- Cools the twelve power transistors of a drone's motor controller.
- They lie in a field 26.1 mm along the arm by 17.4 mm high, with level metal tops. A 0.2 mm insulating adhesive tape covers them.
- Heat: about 4 W in steady laden flight, with short bursts to 22 W. The controller cuts back above 110 °C.
- The board stands on edge, so the tops face sideways. Air is at up to 40 °C and moves, but the rotor's direct wash misses this place.
- Room: 28 mm along the arm between solder joints, and 20 mm high.
- A heat-shrink sleeve, 24 mm along the arm, is shrunk round the board afterwards and may have a window.
- It hangs on an arm where each gram counts. Quantity: 4,000 a year.

What limits this part is surface, not metal. A bare plate of 24 x 18 mm offers 430 mm². Seven fins bring that to about 1,140 mm², of which the sleeve leaves some 1,020 mm² open. With moving air at 50 W/m²K, 4 W then means about 78 K over the air, where the bare plate would reach at least 185 K. In air of 40 °C that is slightly past the cut-back point, so the cooling must be measured.

The section is constant, so the sink is sawn from 6063 profile to 18 mm lengths, tumbled and anodised. The fins are 1 mm thick with 1.7 mm gaps, and run upright on the arm, the way warm air rises.

The base is 1.2 mm thick and the whole is 4 mm high, about 2.4 g. It covers the transistors except for 1 mm at each end of the field.

The fins take up only 17.2 mm of the 24 mm. The bare 3.4 mm at each end lies under the sleeve, which holds the sink if the tape lets go.

The part in CadQuery (millimetres):

```python
"""Heat sink."""

import cadquery as cq

SINK = (24, 18, 4)
SINK_BASE = 1.2
FINNED = 17.2
FINS = 7
FIN = 1


def sink_section():
    """The heat sink's profile: across the fins, and up from its sole, whose ends lie under the sleeve."""
    wide, _, high = SINK
    points = [(wide / 2, SINK_BASE), (wide / 2, 0), (-wide / 2, 0), (-wide / 2, SINK_BASE)]
    for k in range(FINS):
        x = -FINNED / 2 + k * (FINNED - FIN) / (FINS - 1)
        points += [(x, SINK_BASE), (x, high), (x + FIN, high), (x + FIN, SINK_BASE)]
    return points


result = cq.Workplane("XZ").polyline(sink_section()).close().extrude(SINK[1] / 2, both=True)
```
